On the shuttle of a microplate stacker a nest rises 53.5 mm under a 50 N stack, carried by a central ram of 24 mm and kept straight by two 8 mm rods, 31 mm to either side of it; we need 500 a year of the body that guides them. Measured up from the shuttle plate, the lowered nest must come to rest at 56 mm, and 12 mm washers under the rods must be stopped at 30 mm when the lift is up, in both cases against a stalled drive of about 150 N, an estimate still to be tested. The rods run in ball bushes, 15 mm across and 24 mm long, an M5 x 0.5 sensor must see the ram's lower end, which stands at 3.8 mm when down, and other parts of the shuttle begin 22.7 mm to one side of the ram's axis and 23.5 mm to the other.

Two rods only run freely if their bushes are parallel, so both seats are bored in one set-up in a single milled block of 6061, 32 x 88 x 56 mm. The seats are 0.03 mm over the bushes, which are bonded in and so aren't squeezed.

The bushes sit at the top, as near the nest as possible. Below each one a 2 mm shoulder with a 9 mm hole remains, and its underside, 30 mm above the shuttle plate, stops the rod's washer. At a stall each shoulder takes 75 N over a ring of 3.14 x 13 x 2 = 82 mm², or 0.9 MPa in shear. The block's top is the lower stop, so neither end of the stroke needs another stop.

The ram has a 25 mm bore. Its 0.5 mm of clearance all round leaves the guiding to the rods.

At the bore the side wall is 3.5 mm thick, enough for seven turns of the sensor's fine thread. Four M4 threads from below hold the block on the shuttle.

CAD program (CadQuery, mm):

```python
"""Lift guide. Heights count from the bench; the top of the shuttle plate, on which it stands, is at 63."""

import cadquery as cq

BOND = 0.03
FLOOR_Z1 = 34  # the floor
RAIL_H = 24
SHUTTLE_Z0, SHUTTLE_Z1 = FLOOR_Z1 + RAIL_H, FLOOR_Z1 + RAIL_H + 5
GUIDE_X, GUIDE_Y, LIFT_ROD_Y, RAM_D = 16, 44, 31, 24
NEST_Z0 = 119
NUT_FLANGE = 3.5
RAM_Z0 = SHUTTLE_Z1 + 0.3 + NUT_FLANGE
BUSH_8 = 15
LIFT_STOP_Z, STOP_WASHER = NEST_Z0 - 26, (12, 1)  # the shoulders under the lift's bushes, and what meets them
SENSOR = 5
SENSOR_GAP = 0.4
GUIDE_SCREW = (4, 12)  # M4x12, from under the shuttle
PITCH = 0.7

# Threads three pitches past the tips of the screws
thread_top = SHUTTLE_Z0 + GUIDE_SCREW[1] + 3 * PITCH

rods = [(0, -LIFT_ROD_Y), (0, LIFT_ROD_Y)]

guide = (
    cq.Workplane("XY", origin=(0, 0, SHUTTLE_Z1))
    .box(2 * GUIDE_X, 2 * GUIDE_Y, NEST_Z0 - SHUTTLE_Z1, centered=(True, True, False))
    .faces(">Z").workplane(origin=(0, 0, NEST_Z0))
    .hole(RAM_D + 1)
    .pushPoints(rods).hole(BUSH_8 + BOND, 24)  # seats of the ball bushes
    .pushPoints(rods).hole(9)
)

guide = (
    guide.faces("<Z").workplane(origin=(0, 0, SHUTTLE_Z1))
    .pushPoints(rods).hole(STOP_WASHER[0] + 1, LIFT_STOP_Z - SHUTTLE_Z1)
    .rarray(2 * 10.5, 2 * 39, 2, 2).hole(GUIDE_SCREW[0], thread_top - SHUTTLE_Z1)
)

sensor_hole = (
    cq.Workplane("YZ", origin=(RAM_D / 2 + SENSOR_GAP - 2, 0, RAM_Z0 + 3.5))
    .circle(SENSOR / 2)
    .extrude(8)
)

result = guide.cut(sensor_hole)
```
